An ultrasonic probe measures a tank's floor through a layer of oil while the robot rests on its flat keel. This part holds the probe over a hole in that keel.

- Floor and keel underside: z = 0. The keel is 6 mm thick, with a 24 mm hole on the probe's axis.
- Two countersunk M5 × 16 screws come up through the keel, 25 mm to either side of the axis.
- The probe has an M20 × 1.5 thread 10 mm long under a 26 mm shoulder; its sensing face is the thread's end.
- That face must stand 12 mm above the floor.
- No gas may collect under the face.
- Load: the probe's 120 g and its cable. Immersed in crude oil.
- 20 a year.

The face has to be at 12 mm and the keel takes 6, so the underside of the span lies 6 mm above the keel. Ten millimetres of thread above that makes the block 16 mm high, and the probe's shoulder then stops it with its face flush with the underside. Nothing needs setting.

A closed ring round the probe would trap a bubble, and the sound would never reach the floor. So the gap is a plain slot, 36 mm wide and 6 high, open fore and aft.

That leaves two feet 14 mm wide on a 64 × 30 mm block. Each has an M5 thread right through, of which the screw uses 10 mm. I mill it from 6061-T6 bar: the load is trivial, and the part is a slot, an outline and three threads.

The part in build123d (millimetres):

```python
"""Probe bridge. Stands on the keel's top, which is z = 0 here and 6 mm above the floor, and holds the probe's face level with the underside of its span."""

from build123d import *

def both(points):
    """The points and their mirror images, with the first coordinate negated."""
    return [(side * p[0], *p[1:]) for p in points for side in SIDES]


SIDES = (1, -1)  # port, starboard
KEEL_T = 6
PROBE_THREAD = 20
PROBE_GAP = 12
BRIDGE, BRIDGE_SPAN, BRIDGE_SCREWS = (64, 30, 16), 36, both([(25, 0)])  # open fore and aft, so that no gas stays under the probe
UP = (Align.CENTER, Align.CENTER, Align.MIN)
DOWN = (Align.CENTER, Align.CENTER, Align.MAX)


def shape(points):
    """A polygon; a third number rounds that corner."""
    with BuildSketch() as sketch:
        Polygon(*[p[:2] for p in points], align=None)
        for x, y, radius in [p for p in points if len(p) > 2]:
            fillet(sketch.vertices().sort_by_distance((x, y, 0))[0], radius)
    face = sketch.face()
    return face if face.normal_at().Z > 0 else -face


def window(x, y, width, height, radius=12):
    return shape([(x + i * width / 2, y + j * height / 2, radius) for i, j in ((-1, -1), (1, -1), (1, 1), (-1, 1))])


def prism(face, plane, start, end, mode=Mode.ADD):
    """Extrudes a flat outline between two heights over a plane."""
    extrude(plane.offset(start) * face, amount=end - start, dir=plane.z_dir, mode=mode)


def on(points, normal=(0, 0, 1)):
    """Places on a face with that outward normal."""
    return [Location(Plane(origin=p, z_dir=normal)) for p in points]


def level(points, z):
    return [(p[0], p[1], z) for p in points]


def drilled(places, d, depth):
    with Locations(*places):
        Cylinder(d / 2, depth, align=DOWN, mode=Mode.SUBTRACT)


width, length, height = BRIDGE
with BuildPart() as bridge:
    prism(window(0, 0, width, length, 4), Plane.XY, 0, height)
    Box(BRIDGE_SPAN, length, PROBE_GAP - KEEL_T, align=UP, mode=Mode.SUBTRACT)
    drilled(on([(0, 0, height)]), PROBE_THREAD, height)
    drilled(on(level(BRIDGE_SCREWS, height)), 5, height)

result = bridge.part
```
